- For a ring lamp on an inspection camera's head: spread the light of its LEDs evenly downward, and close the lamp below and on its inner side.
- Datum: top face of the lamp's housing on the ring's axis, depths downward.
- The roof's underside is at 8 mm; its bore is 76 mm.
- The outer wall is 116 mm across inside, then 117 mm below a shoulder at 19 mm. The rim is at 22 mm.
- The LED board fills the space from 40.5 to 57.5 mm radius, with its lower face at 9.6 mm.
- A smaller lamp above shines down through the middle and needs 73 mm free.
- Nothing may project below the rim.
- Own weight only, on a head that starts and stops all day; clean indoor air.
- Needed: 300 a year.

An L-shaped ring of opal acrylic closes both open sides in one piece. The flat floor lights the work from above, and the upright wall keeps bare LEDs out of the camera's sight.

Both legs are 2 mm thick. The bore is 76 mm, flush with the housing's roof, which leaves the lamp above its 73 mm. The wall's outer face is at 40 mm radius, 0.5 mm clear of the LED board.

The outside is 116.7 mm in a 117 mm seat, so it drops in with 0.15 mm a side. The floor stops against the shoulder at 19 mm, and adhesive holds it there. Its underside is 1 mm above the rim, safe when the lamp is set down on a bench.

The wall ends 0.2 mm below the roof, so it cannot touch before the floor seats.

Turning suits a plain round section at this number and needs no mould. The blanks are rings cut from 15 mm cast opal sheet, as the part is 12.8 mm high. Opal tube has walls of only a few millimetres, and the floor is over 20 mm wide.

The part in CadQuery (millimetres):

```python
"""Middle diffuser."""

import cadquery as cq

RINGS = {"low": (170, 134, -43, 22), "middle": (122, 76, -32, 22), "top": (78, 40, -8, 20)}  # outside, bore, top, height
RING_ROOFS = {"low": 8, "middle": 8, "top": 5}
RING_WALL = 2.5
DIFFUSER_T, DIFFUSER_PLAY, DIFFUSER_CONE = 2, 0.15, 5


def turned(*points):
    """A profile of (radius, z), revolved about z."""
    return cq.Workplane("XZ").polyline(points).close().revolve(360, (0, 0, 0), (0, 1, 0))


def diffuser_top(name):
    return DIFFUSER_T + 1 - RINGS[name][3]


def diffuser_profile(name):
    """An opal ring that closes the light below and inside; the low one has a cone that faces the work."""
    outside, inside, _, height = RINGS[name]
    r0, r1, low, top, high = inside / 2, outside / 2 - RING_WALL - DIFFUSER_PLAY, 1 - height, diffuser_top(name), -RING_ROOFS[name] - 0.2
    foot, corner = [(r0, low)], [(r0 + DIFFUSER_T, top)]
    if name == "low":
        foot = [(r0, low + DIFFUSER_CONE), (r0 + DIFFUSER_CONE, low)]
        corner = [(r0 + DIFFUSER_CONE + 1, top), (r0 + DIFFUSER_T, low + DIFFUSER_CONE + 1)]
    return [*foot, (r1, low), (r1, top), *corner, (r0 + DIFFUSER_T, high), (r0, high)]


name = "middle"

result = turned(*diffuser_profile(name))
```
